This part spans the opening of a small ring float and holds a damper column on the float's axis. Heights are from the deck.

The deck is flat from 106 to 128 mm from the axis. M3 screws go in at x = ±117, y = ±28, through 1 mm pads, and their heads must be flush. The column hangs from a nut that seats at z = 88, with a 13 mm sleeve passing down. A collar bears upwards at z = 85 and has two 4.4 mm pegs, 2.5 mm high, at (9, 10) and (-9, -10).

Two upright plates, 2 mm thick and centred at y = ±27, are welded in between z = 11.5 and 43. Camera markers on M3 studs go at (±38, 14) on top and one lower down on each side, with an M5 screw high on each side too.

The line pulls the column down with 20 N and can tip it with up to 1.1 N m. An 80 g logger is strapped on top. It lives in fresh water; five a year.

One strip of 5052 does the whole job: foot, leg, top, leg, foot. It bends well, welds and anodises, and laser cutting with four 55° bends needs no special tool. The top marker holes start only 1.9 mm from a bend and the M5 holes 2.6 mm, where bending would pull them out of round. So the marker and M5 holes are left out of the laser cutting and drilled after bending, and the marker holes are then tapped.

If the feet could slide, the middle would carry 10 N × 117 mm = 1,170 N mm, and half the tipping adds 550 N mm. The 13.6 mm hole leaves 22.4 mm of the 36 mm top, so the stress is 51 MPa. Strength would allow thinner sheet, but a flush M3 head needs a countersink 1.65 mm deep, and the marker studs get six turns of thread in 3 mm.

The legs widen from 36 mm at the top to 89 mm at the feet, which takes in the 56 mm screw pitch. A window lightens each leg, and slots beside it receive the plates' tabs, so they can be welded from outside. Four 27 x 5 mm slots in the top take the logger's straps, and two of them also locate the collar's pegs.

CAD program (CadQuery, mm):

```python
"""Bridge. One strip, bent four times: foot, leg, top, leg, foot."""

from math import cos, radians, sin, tan
import cadquery as cq

M3 = 3
M3_CLEAR = 3.4
M3_SINK = 6.7
M5_CLEAR = 5.5
FLOAT_FLATS = 300
RING_WIDTH = 66
RING_MID = (FLOAT_FLATS - RING_WIDTH) / 2
BRIDGE_T, BRIDGE_BEND_R = 3, 4
TOP_Z = 88
TOP_LENGTH, TOP_WIDTH = 90, 36
LEG_ANGLE = 55
FOOT_SPAN, FOOT_WIDTH, FOOT_CORNER = 265, 89, 15
PAD_T = 1
FOOT_SCREW_PITCH = 56  # flush screws
FOOT_Z = PAD_T + BRIDGE_T
LEG_LENGTH = (TOP_Z - FOOT_Z) / sin(radians(LEG_ANGLE))
KNEE_SETBACK = (BRIDGE_BEND_R + BRIDGE_T) * tan(radians(LEG_ANGLE / 2))
ANKLE_SETBACK = BRIDGE_BEND_R * tan(radians(LEG_ANGLE / 2))
FOOT_START_X = TOP_LENGTH / 2 + LEG_LENGTH * cos(radians(LEG_ANGLE)) + ANKLE_SETBACK
TOP_SLOT_X, TOP_SLOT_Y, TOP_SLOT_LENGTH, TOP_SLOT_WIDTH = 20, 10, 27, 5
WINDOW_TOP, WINDOW_BOTTOM, WINDOW_NARROW, WINDOW_WIDE, WINDOW_CORNER = 16, 90, 13, 47, 4
TAB_SLOT_TOP, TAB_SLOT_BOTTOM, TAB_PLAY = 59, 87, 0.4
TETHER_DOWN = 9  # a 0.5 mm retrieval cord can be looped under each screw's head
BRACE_T = 2
BRACE_Y = 28
PRINT_PLAY = 0.6
NUT_SLEEVE_D = 13
SLEEVE_HOLE = NUT_SLEEVE_D + PRINT_PLAY
TOP_MARKER_X, TOP_MARKER_Y = 38, 14
LEG_MARKERS = [(0, 10, -14), (180, 18, 16.5)]  # the leg's bearing, down the leg, across it
LEG_FACE = cq.Plane(
    origin=(TOP_LENGTH / 2, 0, TOP_Z),
    xDir=(cos(radians(LEG_ANGLE)), 0, -sin(radians(LEG_ANGLE))),
    normal=(sin(radians(LEG_ANGLE)), 0, cos(radians(LEG_ANGLE))),
)  # x runs down the leg, z out of it


def make_leg():
    """One leg between its bends, x down the leg: an A with a window and slots for the braces' tabs."""
    top, bottom = KNEE_SETBACK, LEG_LENGTH - ANKLE_SETBACK
    window_sketch = (
        cq.Sketch()
        .polygon([
            (WINDOW_TOP, -WINDOW_NARROW / 2), (WINDOW_BOTTOM, -WINDOW_WIDE / 2),
            (WINDOW_BOTTOM, WINDOW_WIDE / 2), (WINDOW_TOP, WINDOW_NARROW / 2),
            (WINDOW_TOP, -WINDOW_NARROW / 2),
        ])
        .vertices()
        .fillet(WINDOW_CORNER)
    )
    window = cq.Workplane(LEG_FACE).placeSketch(window_sketch).extrude(-BRIDGE_T)
    tab_slot_x = (TAB_SLOT_TOP + TAB_SLOT_BOTTOM) / 2
    tab_slot_y = BRACE_Y - BRACE_T / 2
    return (
        cq.Workplane(LEG_FACE)
        .polyline([(top, -TOP_WIDTH / 2), (bottom, -FOOT_WIDTH / 2), (bottom, FOOT_WIDTH / 2), (top, TOP_WIDTH / 2)])
        .close()
        .extrude(-BRIDGE_T)
        .cut(window)
        .pushPoints([(tab_slot_x, -tab_slot_y), (tab_slot_x, tab_slot_y)])
        .rect(TAB_SLOT_BOTTOM - TAB_SLOT_TOP, BRACE_T + TAB_PLAY)
        .cutBlind(-BRIDGE_T)
        .pushPoints([(TETHER_DOWN, 0)])
        .hole(M5_CLEAR, BRIDGE_T + 1)
    )


def make_top():
    """The flat of the bridge's top, with four slots and the hole for the ring nut's sleeve."""
    return (
        cq.Workplane("XY", origin=(0, 0, TOP_Z))
        .rect(TOP_LENGTH - 2 * KNEE_SETBACK, TOP_WIDTH)
        .extrude(-BRIDGE_T)
        .pushPoints([(0, 0)])
        .hole(SLEEVE_HOLE)
        .rarray(2 * TOP_SLOT_X, 2 * TOP_SLOT_Y, 2, 2)
        .slot2D(TOP_SLOT_LENGTH, TOP_SLOT_WIDTH)
        .cutBlind(-BRIDGE_T)
        .pushPoints([(TOP_MARKER_X, TOP_MARKER_Y), (-TOP_MARKER_X, TOP_MARKER_Y)])
        .hole(M3, BRIDGE_T + 1)
    )


def make_foot():
    """The flat of the right foot, with its two screw holes."""
    return (
        cq.Workplane("XY", origin=(0, 0, FOOT_Z))
        .center((FOOT_START_X + FOOT_SPAN / 2) / 2, 0)
        .rect(FOOT_SPAN / 2 - FOOT_START_X, FOOT_WIDTH)
        .extrude(-BRIDGE_T)
        .edges("|Z and >X")
        .fillet(FOOT_CORNER)
        .copyWorkplane(cq.Workplane("XY", origin=(0, 0, FOOT_Z)))
        .pushPoints([(RING_MID, FOOT_SCREW_PITCH / 2), (RING_MID, -FOOT_SCREW_PITCH / 2)])
        .cskHole(M3_CLEAR, M3_SINK, 90)
    )


knee_x = TOP_LENGTH / 2 - KNEE_SETBACK
bend_axis = BRIDGE_BEND_R + BRIDGE_T / 2
knee = (
    cq.Workplane("YZ", origin=(knee_x, 0, TOP_Z - BRIDGE_T / 2))
    .rect(TOP_WIDTH, BRIDGE_T)
    .revolve(LEG_ANGLE, (0, -bend_axis), (1, -bend_axis))
)
ankle = (
    cq.Workplane("YZ", origin=(FOOT_START_X, 0, FOOT_Z - BRIDGE_T / 2))
    .rect(FOOT_WIDTH, BRIDGE_T)
    .revolve(LEG_ANGLE, (0, bend_axis), (1, bend_axis))
)
side = make_leg().union(knee).union(ankle).union(make_foot())

bridge = make_top()
for bearing, down, across in LEG_MARKERS:
    marked_side = (
        side.copyWorkplane(cq.Workplane(LEG_FACE))
        .pushPoints([(down, across)])
        .hole(M3, BRIDGE_T + 1)
    )
    bridge = bridge.union(marked_side.rotate((0, 0, 0), (0, 0, 1), bearing))

result = bridge
```
